Please design the fastener that closes a stack of thin graphite plates and ceramic spacers. It runs on a 6 mm alumina rod with an M6 × 1 thread, whose end stands 11.75 mm out of the outer plate. The plate's hole is 6.4 mm. Tightening to 0.2 N m gives about 167 N of pull. The fastener bears directly on the graphite plate, must come off again for service, and has to stay tight from 20 to 480 °C on a rod that grows about 7.6e-6/K. It also goes through vacuum, plasma and hydrofluoric acid. Metal, glue and lubricant are all excluded. A product takes 28, so 16,800 a year.

With metal ruled out I choose graphite of the rod's own growth, so that heat doesn't loosen the thread. Graphite threads are weak, so the nut is 10 mm high, well over one thread diameter. The pull spread over the thread is 167 N / (π × 6 × 10 mm²) = 0.9 MPa. The rod still shows 1.75 mm beyond the nut, so the thread is used fully.

It is a hexagon, 13 mm across flats, for an ordinary spanner. Its corners are chamfered at 30° down to a 12 mm bearing circle, which presses on the plate at about 2 MPa. A small countersink starts the thread on the rod.

I saw slugs from hexagonal stick, then face, chamfer, drill and tap them in the lathe.

CAD program (build123d, mm):

```python
"""Body nut."""

from math import radians, tan
from build123d import *

BODY_D = 6
NUT_AF, NUT_H, NUT_BAR, NUT_CHAMFER = 13, 10, 16, 30
DOME_D = 12
NUT_SINK = 0.3
NUT_DROP = (NUT_BAR - DOME_D) / 2 * tan(radians(NUT_CHAMFER))
NUT_BLANK = [(DOME_D / 2, 0), (NUT_BAR / 2, NUT_DROP), (NUT_BAR / 2, NUT_H - NUT_DROP), (DOME_D / 2, NUT_H)]


def hexagon():
    """A nut's body on z = 0, its corners chamfered on both sides."""
    with BuildPart() as part:
        with BuildSketch(Plane.XZ):
            Polygon((0, 0), *NUT_BLANK, (0, NUT_H), align=None)
        revolve(axis=Axis.Z)
        with BuildSketch():
            RegularPolygon(NUT_AF / 2, 6, major_radius=False)
        extrude(amount=NUT_H, mode=Mode.INTERSECT)
    return part.part


d = BODY_D

with BuildPart() as part:
    add(hexagon())
    with Locations(Plane.YX):
        CounterSinkHole(d / 2, d / 2 + NUT_SINK, NUT_H, 90)

result = part.part
```
